We need a removable cover for the blind end of a grapple's head. It keeps rubble off a valve block and hoses, and comes off for service with one spanner. 300 a year, outdoors.

The head is an inverted U of 8 mm plate with inside bends of 10 mm. Measure from the rotator's vertical axis and from the U's top face. The U ends 135 mm from the axis. Its legs' inner faces stand 142 mm to each side, and reach 150 mm down. Each leg has two 11 mm holes for M10 screws, 121 mm from the axis, 47 and 135 mm down. The valves reach out to 150 mm from the axis, so the cover must stand outside that. It carries no load beyond knocks from stones.

This is a folded box lid: 3 mm DC01, laser cut and bent, with no tooling of its own. The face stands 166 mm from the axis, which leaves 13 mm between its inside and the valves.

The side flanges measure 282 mm over their outsides, so they slide between the legs with 1 mm of play each. They reach back to 108 mm from the axis, past the screws, and their rear corners are rounded by 8 mm to find the way in. Behind the head's edge they stop 19 mm below its top, because the head's bends begin at 18 mm. The top flange ends 1 mm short of the head.

The screw holes are 12.5 mm, for weld nuts, so nobody has to hold a nut inside. A 5 mm round relief at the end of each side bend keeps the sheet from tearing where the folds meet.

The part in CadQuery (millimetres):

```python
"""Head cover. Its face lies on x = 0 and looks along +x; z = 0 is its lower edge.

The rotator's axis stands at x = -166, and the top face of the head's U at z = 152.
HOOD_BOTTOM and the other heights count from the ground under the grapple, where that top face is at 755.
"""

import cadquery as cq

COVER_T = 3
SHELL_L = 270
SHELL_W = 300
SHELL_T = 8
HOOD_X, HOOD_BOTTOM, HOOD_TOP, HOOD_BEND, HOOD_GAP = 166, 603, 752, 6, 0.5
HOOD_RELIEF_D, HOOD_RELIEF_OFF = 5, 1.5  # round relief at the end of each side bend
HOOD_TONGUE_X, HOOD_TONGUE_TOP, HOOD_TONGUE_R, HOOD_PLAY = 108, 736, 8, 1
WELD_NUT_HOLE = 12.5
HOOD_SCREW_X, HOOD_SCREW_Z = 121, (620, 708)
HOOD_Y = SHELL_W / 2 - SHELL_T - HOOD_PLAY  # the tongues slide in free, and their screws draw them to the shell

bend, high = HOOD_BEND + COVER_T, HOOD_TOP - HOOD_BOTTOM
tongue, butt = HOOD_TONGUE_X - HOOD_X, SHELL_L / 2 + 1 - HOOD_X

# face and side flanges
part = (
    cq.Workplane("XY", origin=(tongue, 0, 0))
    .box(-tongue, 2 * HOOD_Y, high, centered=(False, True, False))
    .edges("|Z and >X")
    .fillet(bend)
    .faces("<X or <Z or >Z")
    .shell(-COVER_T)
)

# corner reliefs
part = part.cut(
    cq.Workplane("XY", origin=(0, 0, high - bend))
    .box(2 * bend, 2 * HOOD_Y, bend, centered=(True, True, False))
)

# the tongues pass under the shell's bends
part = part.cut(
    cq.Workplane("XY", origin=(butt + tongue, 0, HOOD_TONGUE_TOP - HOOD_BOTTOM))
    .box(-tongue, 2 * HOOD_Y, high, centered=(False, True, False))
)
part = part.edges("|Y and <X").fillet(HOOD_TONGUE_R)  # lead-in

part = part.cut(
    cq.Workplane("XZ")
    .moveTo(-bend - HOOD_RELIEF_OFF, high - bend)
    .circle(HOOD_RELIEF_D / 2)
    .extrude(SHELL_W / 2, both=True)
)

# top flange
part = part.union(
    cq.Workplane("XZ")
    .moveTo(butt, high)
    .lineTo(-bend, high)
    .radiusArc((0, high - bend), bend)
    .lineTo(-COVER_T, high - bend)
    .radiusArc((-bend, high - COVER_T), -HOOD_BEND)
    .lineTo(butt, high - COVER_T)
    .close()
    .extrude(HOOD_Y - bend, both=True)
)
part = part.union(
    cq.Workplane("XY", origin=(butt, 0, high - COVER_T))
    .box(-butt - bend, 2 * (HOOD_Y - COVER_T - HOOD_GAP), COVER_T, centered=(False, True, False))
)

part = part.cut(
    cq.Workplane("XZ")
    .pushPoints([(HOOD_SCREW_X - HOOD_X, z - HOOD_BOTTOM) for z in HOOD_SCREW_Z])
    .circle(WELD_NUT_HOLE / 2)
    .extrude(SHELL_W / 2, both=True)
)

result = part
```
